One small piece must lock a pen's plunger after a thumb push and free it when a finger presses from the side with at most 6 N. Heights run rearward from the plunger's sill on which it stands, with the plunger locked. It lies in a window through the plunger, 2.4 mm wide and 18.9 mm high, inside a 5.7 mm housing bore. A 2.5 mm wide groove in that bore reaches 3.75 mm from the axis and ends at 1.8 mm in a face raked 20°. Behind it a slot, also 2.5 mm wide, passes through the wall from 3.5 to 12.2 mm; the housing's outside is 4.5 mm from the axis. The plunger travels 5 mm rearward when freed and 1.2 mm forward past the lock. Refill and spring load the lock with 18 N in writing; when the finger frees it, off the paper, only the spring's 3 N is left. It works 10,000 times at 0 to 50 °C, and 1,000,000 are made a year.

The latch is a loose hairpin that braces itself across the bore, so it needs no fixing. Acetal suits it: springy, and slippery on the housing. It is moulded on its side in its sprung-out shape, with the heel of the back leg 0.4 mm beyond the bore, so that fitting preloads it.

The catch is at the foot of the front leg and stands on the sill, so the 18 N does not pass through the bend. It bears on 1.7 mm² of housing, which gives 11 MPa, and its 20° rake draws it into the groove.

When the plunger is back, the foot lies in the slot and can swing outward. The ramp below the catch therefore starts 0.5 mm under the leg, so that the ramp, not the flat foot, meets the slot's front end. It is curved like the bore.

The button stands out 0.9 mm. It is nearer the bend than the catch, so less than 0.8 mm of press frees the catch.

The part in CadQuery (millimetres):

```python
"""Latch."""

import math

import cadquery as cq

GUIDE_D = 5.7  # at the slot's front end, where the bore is narrowest
ARM_W, BUTTON_Z, BUTTON_H = 2.2, 5, 1.9
BUTTON_Y, BUTTON_EDGE = -5.4, 0.6
BEND_Z, BEND_R, BEND_T, ARM_T, END_T = 16.1, 2.6, 1.2, 1.4, 0.9
CATCH_H, CATCH_GRIP, FOOT_T = 1.8, 0.8, 1.1  # the catch stands on the plunger, so no writing load bends the spring
TOE = 0.5  # the catch's ramp starts this far under the front leg, whose foot swings out into the slot when retracted
RAKE = 20  # of the catch faces, so that the load draws the catch in
HEEL_Z, HEEL_L, HEEL_H = 6.5, 1.6, 0.5  # the pad on which the back leg slides in the bore
PRELOAD = 0.4  # the heel is moulded this far beyond the bore


def catch_face(y):
    """The height at y of the raked plane in which catch and housing meet, CATCH_H up the front leg's face."""
    return CATCH_H - (y + BEND_R) * math.tan(math.radians(RAKE))


catch_y, inner_r = -GUIDE_D / 2 - CATCH_GRIP, BEND_R - BEND_T
heel_y, toe_y = GUIDE_D / 2 + PRELOAD, TOE - BEND_R

# the catch
catch = (
    cq.Workplane("YZ")
    .polyline([(-BEND_R, 0), (-BEND_R, CATCH_H), (catch_y, catch_face(catch_y)), (catch_y, 0)])
    .close()
    .extrude(ARM_W / 2, both=True)
)
# rounded like the bore that it slides on
catch = catch.intersect(cq.Workplane("XY", origin=(0, -CATCH_GRIP, 0)).circle(GUIDE_D / 2).extrude(BEND_Z))

# both legs and their bend
legs = (
    cq.Workplane("YZ")
    .moveTo(BEND_R, BEND_Z)
    .threePointArc((0, BEND_Z + BEND_R), (-BEND_R, BEND_Z))
    .lineTo(-BEND_R, 0)
    .lineTo(FOOT_T - BEND_R, 0)
    .lineTo(ARM_T - BEND_R, CATCH_H)
    .lineTo(ARM_T - BEND_R, BUTTON_Z)
    .lineTo(-inner_r, BEND_Z)
    .threePointArc((0, BEND_Z + inner_r), (inner_r, BEND_Z))
    .lineTo(heel_y - HEEL_H - END_T, HEEL_Z)
    .lineTo(heel_y - HEEL_H, HEEL_Z)
    .close()
    .extrude(ARM_W / 2, both=True)
)

# the ramp under catch and leg, curved like the slot's end that it meets
ramp_axis_y = toe_y + GUIDE_D / 2
ramp = (
    cq.Workplane("YZ")
    .polyline([(toe_y, 0), (catch_y, CATCH_H), (catch_y, 0)])
    .close()
    .revolve(360, (ramp_axis_y, 0), (ramp_axis_y, 1))
)
latch = legs.union(catch).cut(ramp)

# button
button = cq.Workplane("XY", origin=(0, BUTTON_Y, BUTTON_Z)).box(
    ARM_W, -BUTTON_Y - BEND_R, BUTTON_H, centered=(True, False, False)
)
latch = latch.union(button).faces("<Y").edges().fillet(BUTTON_EDGE)

# heel
heel = cq.Workplane("XY", origin=(0, heel_y - END_T, HEEL_Z)).box(
    ARM_W, END_T, HEEL_L, centered=(True, False, False)
)
latch = latch.union(heel).faces(">Y").edges().fillet(HEEL_H - 0.1)

result = latch
```
